This is the belly cover of a camera drone, 200 a year, flown in light rain. Datum: aircraft centre at the seam with the roof; x to the nose, z up, mm.

It encloses a frame plate that reaches x -120 to 115, y ±86, with its underside at z -25. M3 screws clamp it to that plate at (±30, ±56). Four more at (±85, ±16) also carry a 0.8 kg gimbal, so those joints must not creep.

The roof is held by eight M3 screws from below at (168, ±28), (±22, ±78) and (-124, ±49); its 7.2 mm pilots reach 1.5 below the seam. Arms with 35 mm flanges leave on the 45° diagonals at radius 157, at seam height. Leg sockets, 29 across, pass at (0, ±106) at the seam and (0, ±111) at z -25, splayed 10°. A panel socket sits at (104, 0), a switch at (-15, -58), and tail door screws at (-130, ±24). The tail door meets the shell at x -138.

A shell this size with tunnels and bosses inside suits injection moulding; PC-ABS is tough enough for field use and takes paint. The seam lies at the widest line, so the walls lean in with 2° of draft and the half leaves the mould straight. Walls are 1.8 mm.

The arm mouths (37.5 mm) and leg arches (35 mm wide) are open to the seam, so the shell goes on from below with arms and leg sockets in place.

Plastic under a screw creeps, so the belly, gimbal and door screws get 4.96 mm holes for pressed metal sleeves that carry the clamping force through the shell.

Mouldings shrink unevenly over 300 mm. Only two of the eight pilot seats locate: a round one of 7.35 mm and, across from it, a slot of 7.35 x 8.2 mm. The other six are 8.2 mm wide and leave room. The roof screws sit deep in 6.6 mm tunnels.

The model, in CadQuery:

```python
"""Lower shell. Here z counts up from the ground: the seam, which is the brief's zero, lies at z = 374."""

import math
import cadquery as cq

ARM_BEARINGS = (45, 135, 225, 315)
LOWER_Z = 349
BELLY_SCREWS = [(x, y) for x in (-30, 30) for y in (-56, 56)]
LIMITER_D, LIMITER_FLANGE = 5, 8  # metal sleeves carry the belly's and the door's screws through the shell
PORT_AT = 104
PORT_Z = 344.5
PORT_T = 3.5
PORT_HOLE = 16
SWITCH_AT = (-15, -58)
SWITCH_HOLE = 13
WALL, DRAFT, SEAM_Z, BELLY_PAD_Z = 1.8, 2, 374, 343
CORNER_R = 1  # in the corners between walls, and one wall more behind them
TAIL_X, DOOR_X, SHUT_ANGLE = -154, -138, 3
HULL = [(TAIL_X, -54, 54, 347, 418, (4, 6.5)), (-136, -59, 59, 346, 419, (4, 6.5)), (-100, -76, 76, 345, 422, (4, 7.5)), (-50, -87, 87, 345, 427, (3.8, 7.5)),
        (0, -89, 89, 345, 430, (3.6, 7.5)), (50, -88, 88, 345, 429, (3.6, 7.5)), (104, -77, 77, 345, 422, (3.4, 6.5)), (140, -60, 60, 349, 413, (3, 5)),
        (162, -47, 47, 354, 406, (2.8, 3.6)), (198, -33, 33, 360, 400, (2.8, 2.8))]
SHOULDER = [(58, -41, 41, 348, 395, (2.2, 7.5)), (88, -39, 39, 343, 399, (2.2, 7.5)), (108, -33, 33, 343, 399, (2.1, 5)), (130, -28, 28, 345, 399, (2.1, 2.9)), (160, -26, 26, 348, 399, (2.1, 2.1))]
HOOD = [(68, -50, 50, 349, 409, (2.8, 5)), (86, -39, 39, 346, 401, (2.8, 5)), (98, -30, 30, 347, 396, (3.2, 6)), (112, -26, 26, 348, 393, (3.2, 6))]
MOUTH_D, ARCH_W, ARCH_FROM = 37.5, 35, 90
SHELL_SCREWS = [(x, s * y) for x, y in ((168, 28), (22, 78), (-22, 78), (-124, 49)) for s in (-1, 1)]
SHELL_SEAT_Z = 370
SHELL_HOLE = 3.8
PILOT_D = 7.2
PILOT_H = 1.5
TUNNEL_D = 6.6
ROUND_SEAT, SLOT_SEAT, SEAT_CLOSE, SEAT_WIDE = *SHELL_SCREWS[2:4], PILOT_D + 0.15, PILOT_D + 1
DOOR_SCREWS, DOOR_PAD_Z = [(-130, -24), (-130, 24)], 345
HANGER_SCREWS = [(x, y) for x in (-85, 85) for y in (-16, 16)]


def turned(shape, angle):
    return shape.moved(cq.Location((0, 0, 0), (0, 0, 1), angle))


def outline(x, y0, y1, z0, power, mid, slope):
    """The outline across X at x: y0 to y1 wide at height mid, and down to z0. power: 2 an ellipse, 6 nearly square. It leans in from mid by slope, the draft."""
    y, half, high = (y0 + y1) / 2, (y1 - y0) / 2, z0 - mid
    lean = min(slope * abs(high), 0.6 * half)
    fine = []
    for k in range(401):
        t = k * math.pi / 400
        r = abs(math.sin(t)) ** (2 / power) if 0 < k < 400 else 0
        across = math.copysign(abs(math.cos(t)) ** (2 / power), math.cos(t))
        fine.append(cq.Vector(x, y + (half - lean * r) * across, mid + high * r))
    run = [0]
    for a, b in zip(fine, fine[1:]):
        run.append(run[-1] + (b - a).Length)
    points = [fine[0]]
    for k in range(1, 12):
        s = run[-1] * k / 12
        i = sum(r <= s for r in run) - 1
        points.append(fine[i] + (fine[i + 1] - fine[i]) * ((s - run[i]) / (run[i + 1] - run[i])))
    points.append(fine[-1])
    ways = [cq.Vector(0, -lean, way * high).normalized() * (run[-1] / 12) for way in (1, -1)]
    curve = cq.Edge.makeSpline(points, tangents=ways, parameters=list(range(13)), scale=False)
    return cq.Wire.assembleEdges([curve, cq.Edge.makeLine(cq.Vector(x, y0, mid), cq.Vector(x, y1, mid))])


def rounded(s, depth, mid):
    """Rows that close the end s over depth with a dome."""
    x, y0, y1, z0, z1, n = s
    y, out = (y0 + y1) / 2, []
    for f in (0.12, 0.2, 0.3, 0.4, 0.5, 0.6, 0.7, 0.8, 0.87, 0.93, 0.97, 0.99, 1):
        out.append((x - depth * (1 - math.sqrt(1 - f * f)), y + (y0 - y) * f, y + (y1 - y) * f, mid + (z0 - mid) * f, mid + (z1 - mid) * f, n))
    return out


def even(rows):
    """Rows at even steps, on curves that pass through the given ones and never overshoot them: a loft through uneven sections bulges."""
    steps = [math.hypot(b[0] - a[0], max(abs(v - u) for u, v in zip(a[1:5], b[1:5]))) for a, b in zip(rows, rows[1:])]
    rates = [[(v - u) / h for u, v in zip(a, b)] for a, b, h in zip(rows, rows[1:], steps)]
    slopes = [rates[0], *([2 * p * q / (p + q) if p * q > 0 else 0 for p, q in zip(a, b)] for a, b in zip(rates, rates[1:])), rates[-1]]
    out, count = [], min(max(round(sum(steps) / 7), 20), 60)
    for i in range(count):
        s, k = i * sum(steps) / (count - 1), 0
        while k < len(steps) - 1 and s > steps[k]:
            s, k = s - steps[k], k + 1
        t, h = s / steps[k], steps[k]
        out.append([(1 + 2 * t) * (1 - t) ** 2 * a + t * (1 - t) ** 2 * h * p + t * t * (3 - 2 * t) * b + t * t * (t - 1) * h * q
                    for a, b, p, q in zip(rows[k], rows[k + 1], slopes[k], slopes[k + 1])])
    return out


def laid(rows, wall, depth, mid):
    rows = [(*r[:5], r[5][1]) for r in rows]
    if wall:
        def slope(k, i):
            a, b = rows[max(k - 1, 0)], rows[min(k + 1, len(rows) - 1)]
            return (b[i] - a[i]) / (b[0] - a[0])

        inner = [(r[0], *(r[i] + wall * math.hypot(1, slope(k, i)) * (1 if i % 2 else -1) for i in range(1, 5)), r[5]) for k, r in enumerate(rows)]
        inner[0] = (inner[0][0] - 1, *inner[0][1:])
        inner[-1] = (inner[-1][0] - wall, *inner[-1][1:])
        rows = inner
    return even(rows[:-1] + rounded(rows[-1], max(depth - wall, 1), mid)[::-1])


def seamed(rows, wall, depth):
    """The lower half of a smooth body along X that is widest at the seam, closed by a dome of that depth at its far end.
    With wall: the room inside, which runs past the open end and reaches 1 past the seam."""
    mid, past = SEAM_Z + 0.5, 1 if wall else 0
    rows = laid(rows, wall, depth, mid)
    wires = []
    for k, (x, y0, y1, z0, _, n) in enumerate(rows):
        a, b = rows[max(k - 1, 0)], rows[min(k + 1, len(rows) - 1)]
        steep = min(math.hypot(1, max(abs(b[1] - a[1]), abs(b[2] - a[2])) / (b[0] - a[0])), 4)
        wires.append(outline(x, y0, y1, z0, n, mid + past, math.tan(math.radians(DRAFT)) * steep))
    above = cq.Workplane("XY", origin=(0, 0, SEAM_Z + past)).rect(600, 600).extrude(20)
    return cq.Solid.makeLoft(wires).cut(above.val())


def post(d, at, z, height, draft=0):
    """A round post or hole that stands at z and widens by draft along height, which may be negative."""
    start, way = cq.Vector(*at, z), cq.Vector(0, 0, math.copysign(1, height))
    if draft:
        wide = d / 2 + abs(height) * math.tan(math.radians(draft))
        return cq.Solid.makeCone(d / 2, wide, abs(height), start, way)
    return cq.Solid.makeCylinder(d / 2, abs(height), start, way)


def door_room():
    """What lies behind the door's seam, which leans forward above and below for draft."""
    lean = DOOR_X + 60 * math.tan(math.radians(SHUT_ANGLE))
    return (
        cq.Workplane("XZ")
        .polyline([(TAIL_X - 10, SEAM_Z - 60), (lean, SEAM_Z - 60), (DOOR_X, SEAM_Z), (lean, SEAM_Z + 60), (TAIL_X - 10, SEAM_Z + 60)])
        .close()
        .extrude(100, both=True)
        .val()
    )


def creases(solid):
    """The edges where two lofted faces meet."""
    edges = [edge for face in solid.Faces() if face.geomType() == "BSPLINE" for edge in face.Edges()]
    return [edge for edge in solid.Edges() if sum(edge.isSame(other) for other in edges) == 2]


def skin(wall=0.0):
    """Hull, four arm shoulders and two leg hoods as one body below the seam; with a wall, the room inside."""
    hull = seamed(HULL, wall, 18).cut(door_room())
    shoulder, hood = seamed(SHOULDER, wall, 9), seamed(HOOD, wall, 9)
    hull = hull.fuse(*[turned(shoulder, a) for a in ARM_BEARINGS]).fuse(*[turned(hood, a) for a in (90, -90)])
    return hull.fillet(CORNER_R + wall, creases(hull))


def notches():
    """The arms' mouths and the legs' arches, which lie open to the seam."""
    arch = cq.Workplane("XY", origin=(ARCH_FROM + 60, 0, SEAM_Z + 1)).rect(120, ARCH_W).extrude(-40, taper=SHUT_ANGLE).val()
    mouth = cq.Workplane("YZ", origin=(SHOULDER[-1][0] - 12, 0, SEAM_Z)).circle(MOUTH_D / 2).extrude(200).val()
    return [turned(arch, a) for a in (90, -90)] + [turned(mouth, a) for a in ARM_BEARINGS]


def pilot_seat(at):
    """The recess that takes a pilot of the upper shell."""
    seat = cq.Workplane("XY", origin=(*at, SEAM_Z - PILOT_H))
    if at == SLOT_SEAT:
        seat = seat.slot2D(SEAT_WIDE, SEAT_CLOSE, 90)
    else:
        seat = seat.circle((SEAT_CLOSE if at == ROUND_SEAT else SEAT_WIDE) / 2)
    return seat.extrude(2 * PILOT_H).val()


def lower_features():
    """What stands inside the lower shell: screw tunnels and bosses; what is sunk into it."""
    seats = [(at, BELLY_PAD_Z + 1) for at in BELLY_SCREWS + HANGER_SCREWS] + [(at, DOOR_PAD_Z) for at in DOOR_SCREWS]
    inside = [post(TUNNEL_D + 2 * WALL, at, SEAM_Z, -40, 1).cut(pilot_seat(at)) for at in SHELL_SCREWS]
    inside += [post(LIMITER_D + 2 * WALL, at, LOWER_Z, -4) for at, _ in seats] + [post(PORT_HOLE + 5, (PORT_AT, 0), PORT_Z + PORT_T, -5)]
    sunk = [post(TUNNEL_D, at, SHELL_SEAT_Z, -40, 1) for at in SHELL_SCREWS] + [post(SHELL_HOLE, at, SHELL_SEAT_Z - 1, 4) for at in SHELL_SCREWS]
    sunk += [post(LIMITER_D - 0.04, at, z - 1, 8) for at, z in seats] + [post(SWITCH_HOLE, SWITCH_AT, LOWER_Z, -6, DRAFT)]
    return inside, sunk, [post(LIMITER_FLANGE + 1, at, z, 2) for at, z in seats] + [post(PORT_HOLE + 4, (PORT_AT, 0), PORT_Z, 2)]


inside, sunk, pads = lower_features()
lower = (
    cq.Workplane(obj=skin())
    .cut(cq.Workplane(obj=skin(WALL).cut(*inside)))
    .union(cq.Workplane().newObject(pads))
    .cut(cq.Workplane().newObject([*sunk, *notches(), post(PORT_HOLE, (PORT_AT, 0), PORT_Z - 1, 6)]))
)

result = lower
```
